Three of these pieces join a gripper's push rod to its three jaws, so that one straight stroke swings all of them.

- Pin centres: 12 mm apart. Take the rod's pin as datum.
- Pins: 2.5 mm, fixed in rod and jaw; this piece must turn on both.
- Rod and jaw each have a slot 2.2 mm wide. The rod's slot ends 3.5 mm behind the datum. The jaw's is open to front and back; its floor lies beside this piece, 5.4 mm from the middle of the jaw's pin toward the jaw's pivot.
- The jaw swings about 22° either way; the piece itself leans by up to 6°.
- Pull on the rod: 850 N from the drive plus 150 N from the water at 300 m. It is normally shared by three, but one jaw may catch a hard edge and take it all.
- Open to fresh and sea water.
- 150 a year.

This is a small flat tension strap. I cut it from 2 mm sheet in 316 and drill the holes, since they are bearings. Tumbling takes the burrs off.

The 2 mm thickness leaves 0.1 mm on each side in the slots. The holes are 2.6 mm, so the link turns freely on the fixed pins.

The width is 5.8 mm with fully round ends. Each end then reaches 2.9 mm past its pin and clears the floor of the rod's slot by 0.6 mm at any lean. Beside each hole 1.6 mm of metal is left, or 6.4 mm² in all. If one jaw takes the whole 1,000 N, that section carries 156 MPa, below 316's yield of about 205; in normal use it is a third of that.

Both ends are alike, so the link can't be fitted the wrong way round.

The part in CadQuery (millimetres):

```python
"""Jaw link. The origin is the middle of the jaw's pin; the rod's pin, the brief's datum, is at x = -12."""

import cadquery as cq

LINK_L = 12
LINK_W = 5.8
LINK_T = 2
LINK_PIN = 2.5

link = (
    cq.Workplane("XY")
    .center(-LINK_L / 2, 0)
    .slot2D(LINK_L + LINK_W, LINK_W)
    .extrude(LINK_T / 2, both=True)
)
holes = (
    cq.Workplane("XY")
    .pushPoints([(x, 0) for x in (0, -LINK_L)])
    .circle((LINK_PIN + 0.1) / 2)
    .extrude(LINK_T, both=True)
)

result = link.cut(holes)
```
